An elbow joint in a hand-guided lifting arm drifts with up to 23 N m when loaded. Design the friction piece that holds it with about 30 N m, yet lets a hand move it smoothly.

Measure down from the underside of the arm's sleeve, on the elbow's axis:
- a painted steel eye, 60 mm outside, turns with the outer arm; it begins at 2.5 mm and has a 1 mm chamfer;
- a fixed peg, 8 mm across, stands 39.5 mm from the axis and reaches down 16 mm to its head;
- a bought set pulls the piece tight with 660 N: M6 × 45 screw, two 1.6 mm washers, two disc springs (1.5 mm together) and a 7 mm lock nut.

The elbow turns ±140°, in dust and damp, without oil. Quantity: 200 a year.

A slit ring round the eye turns a small screw force into steady drag: 2π × 660 N × 0.24 × 0.03 m = 30 N m. The friction of 0.24 is for dry phenolic laminate on bare steel and needs a test. The eye is painted, so it must be masked or cleaned from its top edge to 17 mm below the sleeve before the ring goes on: paint would change the friction, and slacken the screw as it wears off. The bare band can rust in the damp, which changes the friction too, so the test must include a damp, rusted eye. Laminate doesn't rust to the eye, and it is milled from sheet without tooling.

The ring is 15 mm thick, which leaves 1 mm of play on the peg's shoulder. Its bore is 60 mm and its outside 92. An 8 mm slit leaves room to close as it wears. The ears are 32 mm wide together, so the screw still fills its nut.

The peg takes 30 N m / 39.5 mm = 760 N. Its slot is 12.2 mm long towards the axis, so the ring can centre itself on the eye. A lobe of 18 mm radius carries the ring round the slot's outside, so the pull isn't interrupted there.

The model, in FreeCAD:

```python
"""Drag collar. z = 0 is its underside, on the peg's head, 16 mm below the sleeve; z points up to the sleeve."""

import math

import FreeCAD as App
import Part
from FreeCAD import Vector

CLEARANCE = {4: 4.5, 5: 5.5, 6: 6.6, 8: 9, 10: 11, 16: 17}  # ISO 273 holes
EYE_D = 60
DRAG_D, DRAG_T, DRAG_SLIT, DRAG_EARS, DRAG_FILLET = 92, 15, 8, (32, 61), 4
DRAG_SCREW = 6
DRAG_SCREW_Y = 53
PEG_D = 8
PEG_R = 39.5
PEG_PLAY = 2
PEG_LOBE, PEG_LOBE_FILLET = 18, 20  # the collar runs on round the peg's slot
X = Vector(1, 0, 0)


def arc(centre, start, end):
    """The shorter arc round centre from start to end."""
    radius = (start - centre).Length
    middle = centre + (start + end - centre * 2).normalize() * radius
    return Part.Arc(start, middle, end).toShape()


def drag_outline():
    """The slit between its ears lies at +y, the peg's slot at -y."""
    wide, reach = DRAG_EARS
    origin = Vector(0, 0, 0)
    peg = Vector(0, -PEG_R, 0)

    # fillet between ear and disc
    x = wide / 2 + DRAG_FILLET
    r = DRAG_D / 2 + DRAG_FILLET
    ear_centre = Vector(x, math.sqrt(r**2 - x**2), 0)
    ear_end = Vector(wide / 2, ear_centre.y, 0)
    disc_top = ear_centre * (DRAG_D / 2 / r)

    # fillet between disc and lobe
    r = DRAG_D / 2 + PEG_LOBE_FILLET
    s = PEG_LOBE + PEG_LOBE_FILLET
    y = -(r**2 - s**2 + PEG_R**2) / (2 * PEG_R)
    lobe_centre = Vector(math.sqrt(r**2 - y**2), y, 0)
    disc_bottom = lobe_centre * (DRAG_D / 2 / r)
    lobe_end = peg + (lobe_centre - peg) * (PEG_LOBE / s)

    corner = Vector(wide / 2, reach, 0)
    side = [
        Part.LineSegment(Vector(0, reach, 0), corner).toShape(),
        Part.LineSegment(corner, ear_end).toShape(),
        arc(ear_centre, ear_end, disc_top),
        arc(origin, disc_top, disc_bottom),
        arc(lobe_centre, disc_bottom, lobe_end),
    ]
    lobe = arc(peg, lobe_end, Vector(-lobe_end.x, lobe_end.y, 0))
    edges = side + [lobe] + [e.mirror(origin, X) for e in side]
    return Part.Face(Part.Wire(Part.sortEdges(edges)[0]))


def peg_slot():
    """The peg's slot, long along y."""
    r = (PEG_D + 0.2) / 2
    low, high = -PEG_R - PEG_PLAY, -PEG_R + PEG_PLAY
    a, b = Vector(-r, low, 0), Vector(r, low, 0)
    c, d = Vector(r, high, 0), Vector(-r, high, 0)
    return Part.Face(Part.Wire([
        Part.Arc(a, Vector(0, low - r, 0), b).toShape(),
        Part.LineSegment(b, c).toShape(),
        Part.Arc(c, Vector(0, high + r, 0), d).toShape(),
        Part.LineSegment(d, a).toShape(),
    ]))


wide, reach = DRAG_EARS
collar = drag_outline().extrude(Vector(0, 0, DRAG_T))
collar = collar.cut(Part.makeCylinder(EYE_D / 2, DRAG_T))
collar = collar.cut(Part.makeBox(DRAG_SLIT, reach, DRAG_T, Vector(-DRAG_SLIT / 2, 0, 0)))
collar = collar.cut(peg_slot().extrude(Vector(0, 0, DRAG_T)))
collar = collar.cut(
    Part.makeCylinder(CLEARANCE[DRAG_SCREW] / 2, wide + 2, Vector(-wide / 2 - 1, DRAG_SCREW_Y, DRAG_T / 2), X)
)

result = collar
Part.show(result)
```
